Design the mast that holds a navigation scanner above a driverless pallet truck, so that it sees over the load. Datum: x from the truck's centre, z from the floor, all in one upright plane.
- The frame's flanks lie at x ±318; a 2 mm shim on each, changed to suit the frame's true width, brings the faces to x ±320. They have a ledge at z 46. On each side six M6 screws pass through, 10 mm either side of the plane, at z 84, 125 and 245.
- The scanner's mount sits at z 1,720, on a flat about 40 mm deep. It has nuts 11 mm across hanging below at x ±40, and a cable with a 12 mm plug coming down at x 15.
- A round bar, 25 mm, joins both sides at z 815 and carries a screen; its leads come out of its right end.
- All leads run hidden and enter the body on the right at z 400.
- Someone may push with 100 N at z 1,890, and nothing may bend for good.
- Overall width below 800. Yearly need: 200.

Leads must run hidden, so the mast is a tube, and one bent length makes both legs and the crown without a welded corner. I choose S235 box tube, 30 wide, 40 deep and 2 thick, with the deep side fore and aft, where nothing ties the legs.

A 100 N push, shared by two legs 1,645 mm above their top screws, gives 82 Nm in each. Over about 2,750 mm³ that is 30 MPa, and the top moves about 6 mm.

The legs rise straight to z 765, then lean in by 9° to the crown. All bends have a centre-line radius of 110.

Screws would crush a 2 mm wall, so each passes through a 12.1 mm hole sized for a welded sleeve. The other holes go through one wall only: 24 where the leads enter the body, 19 behind the bar's right end, 16 for the scanner's plug and two of 13 for the nuts.

The part in CadQuery (millimetres):

```python
"""Arch."""

import math
import cadquery as cq

RIGHT = (1, 0, 0)
DOWN = (0, 0, -1)


def sin(degrees):
    return math.sin(math.radians(degrees))


def cos(degrees):
    return math.cos(math.radians(degrees))


def tan(degrees):
    return math.tan(math.radians(degrees))


def grid(us, vs):
    return [(u, v) for u in us for v in vs]


def both(half, about=0):
    return about - half, about + half


RAIL_Z = (40, 160)
BASE_Z = RAIL_Z[0]
BASE_T = 6
BASE_FRAME_TOP = BASE_Z + BASE_T
ARCH_HALF, ARCH_FOOT, KNEE_Z, CROWN_Z, LEAN, ARCH_R = 350, BASE_FRAME_TOP, 765, 1720, 9, 110
TUBE_W, TUBE_D, TUBE_WALL, TUBE_R = 30, 40, 2, 4
LEG_X = ARCH_HALF - TUBE_W / 2
ARCH_SCREWS = grid(both(10), (84, 125, 245))  # y, z
LEG_CABLE_Z = 400
CROWN_CABLE_X = 15
CROWN_HOLE = 16
SLEEVE_HOLE = 12.1
LEG_HOLE = 24
CROSSBAR_Z = 815
SEAT_SCREW_X = 40


def mirrored(corners):
    """The corners of a right half, followed by those of the left one."""
    return [*corners, *[(-c[0], *c[1:]) for c in reversed(corners)]]


def leg_x(z):
    return LEG_X - (z - KNEE_Z) * tan(LEAN)


ARCH_PATH = mirrored([(LEG_X, 0, ARCH_FOOT), (LEG_X, 0, KNEE_Z), (leg_x(CROWN_Z - TUBE_W / 2), 0, CROWN_Z - TUBE_W / 2)])
CROSSBAR_HALF = leg_x(CROSSBAR_Z) - TUBE_W / 2 / cos(LEAN)
ARCH_PORTS = [  # through one wall, for cables and the nuts of the scanner's mount: mouth, direction, diameter
    ((ARCH_HALF - TUBE_W, 0, LEG_CABLE_Z), RIGHT, LEG_HOLE),
    ((CROSSBAR_HALF, 0, CROSSBAR_Z), (cos(LEAN), 0, sin(LEAN)), 19),
    ((CROWN_CABLE_X, 0, CROWN_Z), DOWN, CROWN_HOLE),
    *[((x, 0, CROWN_Z), DOWN, 13) for x in both(SEAT_SCREW_X)],
]

centre = cq.Workplane(obj=cq.Wire.makePolygon([cq.Vector(*p) for p in ARCH_PATH]).fillet(ARCH_R))


def bent_bar(corner_radius):
    """A solid bar along the arch, its section rounded about the tube's corner centres."""
    return (
        cq.Workplane("XY", origin=(LEG_X, 0, ARCH_FOOT))
        .rect(TUBE_W - 2 * TUBE_R, TUBE_D - 2 * TUBE_R)
        .offset2D(corner_radius)
        .sweep(centre)
    )


part = bent_bar(TUBE_R).cut(bent_bar(TUBE_R - TUBE_WALL))

part = part.cut(
    cq.Workplane("YZ").pushPoints(ARCH_SCREWS).circle(SLEEVE_HOLE / 2).extrude(ARCH_HALF, both=True)
)
for mouth, way, diameter in ARCH_PORTS:
    part = part.cut(
        cq.Workplane(cq.Plane(origin=mouth, normal=way)).circle(diameter / 2).extrude(TUBE_WALL)
    )

result = part
```
